A toy car of about 82 g rolls on four of these, and a child pushes each one onto its axle by hand.

Datum: the outer face of the chassis rail, measured outward along the axle.
- The axle is plain plated steel, 2 mm ±0.015 before plating. Its end stands 10 mm out and must be covered.
- Leave 0.5 mm between wheel and rail, with as little rubbing area as possible.
- The axle's centre is 17 mm above the floor.
- Everything stays within 20 mm of the rail.
- Each wheel carries up to about 0.25 N. The driven pair passes 1.8 mN m in all.
- It must not come loose at 60 °C, and no glue may be used.
- 800,000 a year, at toy prices.

At 800,000 a year a separate tyre costs too much, so the wheel is one polypropylene moulding, 34 mm across and 13 mm wide, with its tread moulded on. On a smooth floor only the middle band of 90 fine ribs touches; the two rows of 20 blocks stand 0.3 to 0.5 mm lower.

The hub stands 0.4 mm proud of the tyre's lip, so only a 4.6 mm ring can rub on the rail. Its blind bore is 9.5 mm deep: the axle bottoms in it, which sets the 0.5 mm gap and hides the end.

Most of the bore is a 2.1 mm guide. Only the last 2.3 mm grips, at 1.94 mm, so the wheel is straight before it gets tight. The land may vary by 0.032 mm. The loosest pair still has 0.013 mm of grip before plating, and warming to 60 °C takes about 0.011. Six windows save material, and a curved rib backs each spoke.

The part in CadQuery (millimetres):

```python
"""Wheel. Its origin is on the axle's centre line, level with the tyre's lip and 0.9 mm out from the rail's face; z points outward."""

from math import radians, tan
import cadquery as cq

DRAFT = 1
LEAST_DRAFT = 0.65  # on the ribs behind the spokes
PLATE_W = 80
AXLE_L = 100
BORE_D = 2.1
WHEEL_GRIP_D = 1.94  # 0.06 tight
GRIP_RAMP = 0.3
LEAD_IN = 0.3
AXLE_FLOAT = 0.5  # between each hub and its rail
WHEEL_D = 34
WHEEL_W = 13
WHEEL_LIP_R = 16.2
WHEEL_INSIDE_R = 15.2
WHEEL_WALL = 1.2
LUGS = 20  # in each of the two staggered rows
INNER_LUG_W = 2.7
INNER_LUG_H = 0.4
OUTER_LUG_W = 2.4
OUTER_LUG_TOP = 12.3
OUTER_LUG_BEVEL_W, OUTER_LUG_BEVEL_H = 1, 0.7
BAND_FROM = 4.5
BAND_W = 2.6
BAND_RIBS = 90
BAND_RIB_W = 0.6
BAND_RIB_H = 0.3
SHOULDER_R = 2.4
SIDEWALL_Z = 11.5
FACE_D = 23.6
FACE_FOOT_D = 26
FACE_T = 1.5
SPOKES = 6
SPOKE_W = 2
SPOKE_FROM = 4.8
SPOKE_TO = 10
SPOKE_FILLET_R = 0.8
DIMPLE_D = 1.3
DIMPLE_AT = 3.4
HEXAGON_OUTER_R, HEXAGON_INNER_R = 2.1, 1.4  # corners of the groove
RELIEF_DEPTH = 0.4
GATE_MARK_D, GATE_MARK_DEPTH = 1, 0.1  # where the sprue is cut off
HUB_D = 4.6
HUB_PROUD = 0.4  # beyond the tyre's lip, so that only the hub can touch the rail
WHEEL_RIB_T = 1.1  # at the root
WHEEL_RIB_R = 11  # their curve
WHEEL_RIB_FROM = 3  # where the curved ribs leave the hub
HUB_Y = PLATE_W / 2 + AXLE_FLOAT
WHEEL_BORE_L = AXLE_L / 2 - HUB_Y  # the axle bottoms in it
WHEEL_GRIP_L = 2.3


def shaft_bore(depth, grip_d, grip_l):
    """The room for a 2 mm shaft, from z = 0 up: a lead-in, a guide, and a ramp onto the land that grips."""
    r, land = BORE_D / 2, depth - grip_l
    return (
        cq.Workplane("XZ")
        .polyline([(0, 0), (r + LEAD_IN, 0), (r, LEAD_IN), (r, land - GRIP_RAMP), (grip_d / 2, land), (grip_d / 2, depth), (0, depth)])
        .close()
        .revolve(360, (0, 0, 0), (0, 1, 0))
    )


def lug(profile, width, start, height):
    """One tread block: a tapered bar, turned down to its row's profile."""
    turned = cq.Workplane("XZ").polyline(profile).close().revolve(360, (0, 0, 0), (0, 1, 0))
    return (
        cq.Workplane("XY", origin=(0, 0, start))
        .moveTo(WHEEL_D / 2 - 1.5, 0)
        .rect(5, width)
        .extrude(height, taper=DRAFT)
        .intersect(turned)
    )


def lug_row(block, start_angle):
    """A tread block repeated around the wheel."""
    return (
        cq.Workplane("XY")
        .polarArray(0, start_angle, 360, LUGS)
        .eachpoint(lambda loc: block.val().moved(loc))
    )


r = WHEEL_D / 2
band_r, band_to, floor = r - BAND_RIB_H, BAND_FROM + BAND_W, WHEEL_W - FACE_T
lean = tan(radians(1.5 * DRAFT))
waist_r = WHEEL_LIP_R + BAND_FROM * lean
inside_top = SIDEWALL_Z - WHEEL_WALL

# tyre, raised face and hub
section = (
    cq.Sketch()
    .polygon([
        (WHEEL_INSIDE_R, 0), (WHEEL_LIP_R, 0), (waist_r, BAND_FROM), (band_r, BAND_FROM), (band_r, band_to),
        (WHEEL_LIP_R, band_to), (WHEEL_LIP_R - (SIDEWALL_Z - band_to) * lean, SIDEWALL_Z), (FACE_FOOT_D / 2, SIDEWALL_Z),
        (FACE_D / 2, WHEEL_W), (0, WHEEL_W), (0, -HUB_PROUD), (HUB_D / 2, -HUB_PROUD), (HUB_D / 2 + floor * lean, floor),
        (FACE_D / 2 - 0.8, floor), (FACE_FOOT_D / 2 - 0.8, inside_top), (WHEEL_INSIDE_R - inside_top * lean, inside_top),
        (WHEEL_INSIDE_R, 0),
    ])
    .vertices(cq.selectors.NearestToPointSelector((WHEEL_LIP_R, SIDEWALL_Z, 0)))
    .fillet(SHOULDER_R)
    .reset()
    .vertices(cq.selectors.NearestToPointSelector((WHEEL_INSIDE_R, inside_top, 0)))
    .fillet(SHOULDER_R - WHEEL_WALL)
    .reset()
)
wheel = cq.Workplane("XZ").placeSketch(section).revolve(360, (0, 0, 0), (0, 1, 0))

# tread: shallow inner blocks, a finely ribbed band, and deep outer blocks that wrap over the shoulder
root = WHEEL_LIP_R - 0.4
inner_lug = lug(
    [(root, 0.3), (WHEEL_LIP_R + INNER_LUG_H - 0.1, 0.3), (waist_r + INNER_LUG_H - 0.05, BAND_FROM), (root, BAND_FROM)],
    INNER_LUG_W, BAND_FROM, -BAND_FROM,
)
band = (
    cq.Workplane("XY", origin=(0, 0, BAND_FROM))
    .polarArray(band_r, 0, 360, BAND_RIBS)
    .rect(2, BAND_RIB_W)
    .extrude(BAND_W)
    .intersect(cq.Workplane("XY", origin=(0, 0, BAND_FROM)).circle(r).extrude(BAND_W))
)
outer_lug = lug(
    [(root, band_to), (band_r, band_to), (band_r - 0.1, OUTER_LUG_TOP - OUTER_LUG_BEVEL_H),
     (band_r - OUTER_LUG_BEVEL_W, OUTER_LUG_TOP), (FACE_FOOT_D / 2 + 0.8, OUTER_LUG_TOP),
     (FACE_FOOT_D / 2 + 0.2, SIDEWALL_Z - 0.3), (root - 1, inside_top)],
    OUTER_LUG_W, band_to, WHEEL_W - band_to,
)
wheel = wheel.union(lug_row(inner_lug, 180 / LUGS)).union(band).union(lug_row(outer_lug, 0))

# a curved rib behind each spoke
rib_profile = (
    cq.Workplane("XZ")
    .moveTo(HUB_D / 2 - 0.1, WHEEL_RIB_FROM)
    .radiusArc((FACE_FOOT_D / 2 - 0.5, inside_top), WHEEL_RIB_R)
    .lineTo(FACE_D / 2, floor)
    .lineTo(HUB_D / 2 - 0.1, floor)
    .close()
    .revolve(360, (0, 0, 0), (0, 1, 0))
)
ribs = (
    cq.Workplane("XY", origin=(0, 0, floor))
    .polarArray(FACE_FOOT_D / 4 + 0.5, 180 / SPOKES, 360, SPOKES)
    .rect(FACE_FOOT_D / 2 - 1, WHEEL_RIB_T)
    .extrude(-floor, taper=LEAST_DRAFT)
    .intersect(rib_profile)
)
wheel = wheel.union(ribs)

# windows, dimples and the hexagon of the face
spokes = (
    cq.Workplane("XY", origin=(0, 0, WHEEL_W))
    .polarArray(SPOKE_TO, 180 / SPOKES, 360, SPOKES)
    .rect(SPOKE_TO + 1, SPOKE_W)
    .extrude(-FACE_T)
)
windows = (
    cq.Workplane("XY", origin=(0, 0, WHEEL_W))
    .circle(SPOKE_TO)
    .polygon(SPOKES, 2 * SPOKE_FROM, circumscribed=True)
    .extrude(-FACE_T)
    .cut(spokes)
    .edges("|Z")
    .fillet(SPOKE_FILLET_R)
)
relief = (
    cq.Workplane("XY", origin=(0, 0, WHEEL_W))
    .polygon(SPOKES, 2 * HEXAGON_OUTER_R)
    .polygon(SPOKES, 2 * HEXAGON_INNER_R)
    .extrude(-RELIEF_DEPTH)
)
dimples = (
    cq.Workplane("XY", origin=(0, 0, WHEEL_W))
    .polarArray(DIMPLE_AT, 0, 360, SPOKES)
    .circle(DIMPLE_D / 2)
    .extrude(-RELIEF_DEPTH)
)
gate_mark = cq.Workplane("XY", origin=(0, 0, WHEEL_W)).circle(GATE_MARK_D / 2).extrude(-GATE_MARK_DEPTH)
bore = shaft_bore(WHEEL_BORE_L, WHEEL_GRIP_D, WHEEL_GRIP_L).translate((0, 0, -HUB_PROUD))

result = wheel.cut(windows).cut(relief).cut(dimples).cut(gate_mark).cut(bore)
```
